Four of these close the pivots of a folding hand tool, 800,000 a year. Each enters a barrel from the far side of a channel's wall and draws the two walls together.

- Take the wall's outer seat as datum. The barrel's M2.5 x 0.45 thread starts 1.1 mm below it and ends at 6.1 mm; the hole goes on to 7.6 mm.
- The wall's hole is 4 mm at two of the pivots and 5 mm at the others. The smallest seat is 8.6 mm across.
- Clamping load is about 150 N, set by feel at the bench and kept through years of swinging.
- The palm slides over the outside, so at most 2 mm may stand above the seat.
- Sweat and rain.

150 N on an M2.5 thread is only about 44 MPa over its 3.4 mm², so soft stainless 304 will do. It can be cold headed and thread rolled, the cheap way at 800,000 a year, and needs no hardening.

The 5 mm shank puts 3.9 mm of thread into the barrel and stays clear of the thread's end. One length serves all four pivots.

At 7.2 mm across, the head still has a ring of about 0.9 mm on the wall round the larger hole. It is 0.9 mm high and polished for the palm. A slot or hexagon would be very shallow in it, so 32 fine teeth round the rim take a socket. Threadlocker keeps the setting.

The model, in CadQuery:

```python
"""Pivot screw."""

import math

import cadquery as cq

THREAD = 2.5
CAP_D, CAP_H, CAP_TEETH, CAP_TOOTH = 7.2, 0.9, 32, 0.16
SCREW_L = 5


def turned(radius, angle):
    a = math.radians(angle)
    return radius * math.cos(a), radius * math.sin(a)


d = THREAD
length = SCREW_L

cap = [turned(CAP_D / 2 - CAP_TOOTH * (i % 2), i * 180 / CAP_TEETH) for i in range(2 * CAP_TEETH)]

pivot = (
    cq.Workplane("XY")
    .polyline(cap)
    .close()
    .extrude(CAP_H)
    .union(cq.Workplane("XY").circle(d / 2).extrude(-length))
)

result = pivot
```
